Four uprights hold the hot stack of a bench hot plate above its electrics. 800 are needed a year.

For each, with z from the top of the chassis floor:
- The floor is 1.52 mm sheet with a 4.5 mm hole; an M4 x 8 screw comes up through it.
- The pan above has its underside at z 140.3. An M6 stud comes down through it, reaches 11.8 mm below that level and clamps the pan by a 10 mm shoulder.
- Load: up to 200 N downwards, from the stack, its gasket and a hand leaning on one corner.
- About 5 W of heat enters at the top. Wires are tied to the post, so the top should stay below 110 °C with the floor at about 50 °C.

Heat decides the material here, not load. In aluminium 6061, 5 W over 140 mm of 12.7 mm bar drops 5 x 0.140 / (167 x 127e-6) = 33 K, so the top stands near 83 °C. Plain steel would drop about 110 K and put the top near 160 °C, well over the limit. The load gives under 3 MPa, even across the tapped end.

The post is turned from 12.7 mm bar with the outside left as drawn, so the lathe only faces, chamfers, drills and taps. The 12.7 mm end fully backs the 10 mm shoulder that clamps the pan.

Length is 140.27 mm, faced square at both ends, since the four posts set the level of the stack. The M6 thread is 15 mm deep for a stud that enters 11.8 mm. The M4 thread is 10 mm deep for 6.5 mm of screw. Both drillings run 3 mm deeper to give the taps room.

The part in build123d (millimetres):

```python
"""Post."""

from build123d import *

T = 1.52
THIN = 1.21
FOOT_H = 12
DECK = 205
PLATE_T = 15
STANDOFF_H = 35
POST_D = 12.7
POST_TAP = 10
POST_TOP_TAP = 15
FLOOR = FOOT_H + T
UNDER = DECK - PLATE_T
PAN_Z = UNDER - STANDOFF_H - THIN
POST_L = PAN_Z - FLOOR
ON = (Align.CENTER, Align.CENTER, Align.MIN)

with BuildPart() as p:  # M4 below, M6 above
    Cylinder(POST_D / 2, POST_L, align=ON)
    chamfer(p.edges().filter_by(GeomType.CIRCLE), 0.5)
    for z, thread, core, depth in ((0, 4, 3.3, POST_TAP), (POST_L, 6, 5, POST_TOP_TAP)):
        with Locations((0, 0, z)):
            Hole(thread / 2, depth)
            Hole(core / 2, depth + 3)

result = p.part
```
